At the top of a launcher's telescopic stand, a guide is needed between a fixed steel tube and the 35 mm anodised mast that slides in it by hand crank over 700 mm. The tube is 42 mm outside with a bore of 39 ± 0.15 mm. At 62 mm below the tube's top end, a fixed key 8 mm wide and 15 mm tall passes inward to the mast, and at the same height, a quarter turn round, an M6 clamping stud does the same. On a slope the mast presses sideways with about 150 N. The guide must neither drop into the tube nor turn. It runs in dry, dusty halls, and 800 are needed a year.

Acetal slides on anodised aluminium without oil, which would collect feather dust. The room between mast and tube leaves a wall of only 1.75 mm, so I turn the sleeve from tube stock: 38.8 mm outside, which still enters the smallest tube bore of 38.85 mm, and 35.3 mm inside for 0.3 mm of running play.

It reaches 80 mm into the tube, so that it surrounds both the key and the stud. Pressure is 150 / (80 × 35) = 0.05 MPa, which is very little for acetal. A lip 42 mm across and 3 mm thick rests on the tube's end and stops it dropping. An 8.2 mm slot, 23.2 mm long, lets the key through, and the key in turn stops the sleeve turning or lifting. The stud passes a 6.6 mm hole and clamps the mast directly. Chamfers of 0.5 mm at both ends of the bore lead the mast in.

The model, in build123d:

```python
"""Mast sleeve."""

from build123d import *

THIN = 1.5
CLEAR = {3: 3.4, 4: 4.5, 5: 5.5, 6: 6.6, 8: 9, 10: 11}
EDGE = 0.5
OUTER_D = 42
OUTER_TOP = 1327
SLEEVE_L, SLEEVE_LIP, SLEEVE_BORE, SLEEVE_D = 80, 3, 35.3, 38.8  # the outer mast is cold-drawn tube, EN 10305-2, with a bore of 39 +-0.15 and no weld bead
BOX_Z = 1105
BOX_H = 169
BLOCK_T = 15
SLOT_W = 8.2
KEY_Z = (BOX_Z + THIN + BLOCK_T / 2, BOX_Z + BOX_H - THIN - BLOCK_T / 2)
UP = (0, 0, 1)
RIGHT = (1, 0, 0)
BACK = (0, 1, 0)
UNDER = (Align.CENTER, Align.CENTER, Align.MAX)


def at(x, y, z, way=UP, across=None):
    """A place whose z points along way."""
    return Location(Plane((x, y, z), x_dir=across or (BACK if way[0] else RIGHT), z_dir=way))


def outline(*corners):
    """A face through the corners, each rounded by its third number."""
    with BuildSketch(mode=Mode.PRIVATE) as sketch:
        Polygon(*[c[:2] for c in corners], align=None)
        for corner in corners:
            if len(corner) > 2:
                fillet(sketch.vertices().sort_by_distance((*corner[:2], 0))[0], corner[2])
    return sketch.sketch


def turned(profile, mode=Mode.ADD):
    """A body of revolution about z, from (radius, z) corners."""
    revolve(Plane.XZ * outline(*profile), Axis.Z, mode=mode)


def drill(places, d, depth):
    with Locations(*places):
        Cylinder(d / 2, depth, align=UNDER, mode=Mode.SUBTRACT)


def profile(outside, inside=()):
    """The corners of a turned piece: up its outside, then down its bore or its axis."""
    top = [] if inside and inside[0][1] == outside[-1][1] else [(0, outside[-1][1])]
    bottom = [] if inside and inside[-1][1] == outside[0][1] else [(0, outside[0][1])]
    return [*outside, *top, *inside, *bottom]


def step(d, z0, z1, low=0, high=0):
    """One diameter of an outside, chamfered by low and high at its ends."""
    return [*([(d / 2 - low, z0)] if low else []), (d / 2, z0 + low), (d / 2, z1 - high), *([(d / 2 - high, z1)] if high else [])]


def bore(d, z1, z0, high=0, low=0):
    """One diameter of a bore, from the top down."""
    return [*([(d / 2 + high, z1)] if high else []), (d / 2, z1 - high), (d / 2, z0 + low), *([(d / 2 + low, z0)] if low else [])]


def mast_slot(z, length, width):
    """An upright slot in the right side of a tube."""
    with BuildSketch(Plane.YZ, mode=Mode.PRIVATE) as slot:
        with Locations((0, z)):
            SlotOverall(length, width, rotation=90)
    extrude(slot.sketch, amount=OUTER_D, mode=Mode.SUBTRACT)


SLEEVE = ([*step(SLEEVE_D, -SLEEVE_L, 0, EDGE), *step(OUTER_D, 0, SLEEVE_LIP, 0, EDGE)], bore(SLEEVE_BORE, SLEEVE_LIP, -SLEEVE_L, EDGE, EDGE))

with BuildPart() as sleeve:
    turned(profile(*SLEEVE))
    mast_slot(KEY_Z[1] - OUTER_TOP, BLOCK_T + SLOT_W, SLOT_W)
    drill([at(0, OUTER_D / 2, KEY_Z[1] - OUTER_TOP, BACK)], CLEAR[6], OUTER_D / 2)

result = sleeve.part
```
